A walk-along forklift's steering arm is stood upright by a gas spring inside it. We need the pivot that joins the spring's upper eye to the arm.

The arm is a steel channel, 50 mm over its flanges, which are 3 thick and have 10 mm holes in line. The spring's eye is 43.4 wide with a bore of 10.1. The spring pushes with about 500 N, and the eye swings a little each time the arm is folded down through 73 degrees.

Hands come near it, so no sharp ends. It must come out for a change of spring. Indoor use, 200 a year.

The 10 mm holes set the shank, which is 9.94 mm. As a beam across the channel it carries about 3 N m, or 30 MPa, so strength decides nothing. I take 42CrMo4 because it wears more slowly than mild steel under the swinging eye.

A head of 15 × 4 rests on one flange. Behind the other, a groove 8 mm in diameter and 1.05 wide takes a standard clip that pushes on from the side. The groove starts at 50.5, half a millimetre beyond the flange, so the clip goes on without force. Only 3 mm of shank stands beyond it, with a 1 mm chamfer. Square rims on the head would be sharp to a hand, so both have a 0.5 mm chamfer. That leaves the head a face 14 mm across to bear on the flange, round its 10 mm hole.

The pin is turned from bar with the tailstock's support, as it is long for its diameter, then tumbled and zinc plated.

The model, in FreeCAD:

```python
"""Arm pin."""

import FreeCAD as App
import Part
from FreeCAD import Vector

END_PLAY = 0.5  # between the arm's flange and the clip
ARM_W = 50
TILLER_PIN = 10
ARM_PIN_GRIP = ARM_W + END_PLAY
EDGE_BREAK = 0.5  # on both rims of the head, which hands come near


def turned(corners):
    """Revolves a half section (radius, z) about z."""
    points = [Vector(u, 0, v) for u, v in corners]
    face = Part.Face(Part.makePolygon(points + points[:1]))
    return face.revolve(Vector(0, 0, 0), Vector(0, 0, 1), 360)


def headed_pin(d, grip, head, groove, width):
    """A pin with a head behind z = 0, a relief under it, and a groove for its clip at the end of the grip."""
    r, end = d / 2 - 0.03, grip + width + 3
    notch = [(r, grip), (groove / 2, grip), (groove / 2, grip + width), (r, grip + width)]
    return turned([
        (0, -4),
        (head / 2 - EDGE_BREAK, -4),
        (head / 2, EDGE_BREAK - 4),
        (head / 2, -EDGE_BREAK),
        (head / 2 - EDGE_BREAK, 0),
        (r - 0.3, 0),
        (r - 0.3, width),
        (r, width),
        *notch,
        (r, end - 1),
        (r - 1, end),
        (0, end),
    ])


pin = headed_pin(TILLER_PIN, ARM_PIN_GRIP, 15, 8, 1.05)

result = pin
Part.show(result)
```
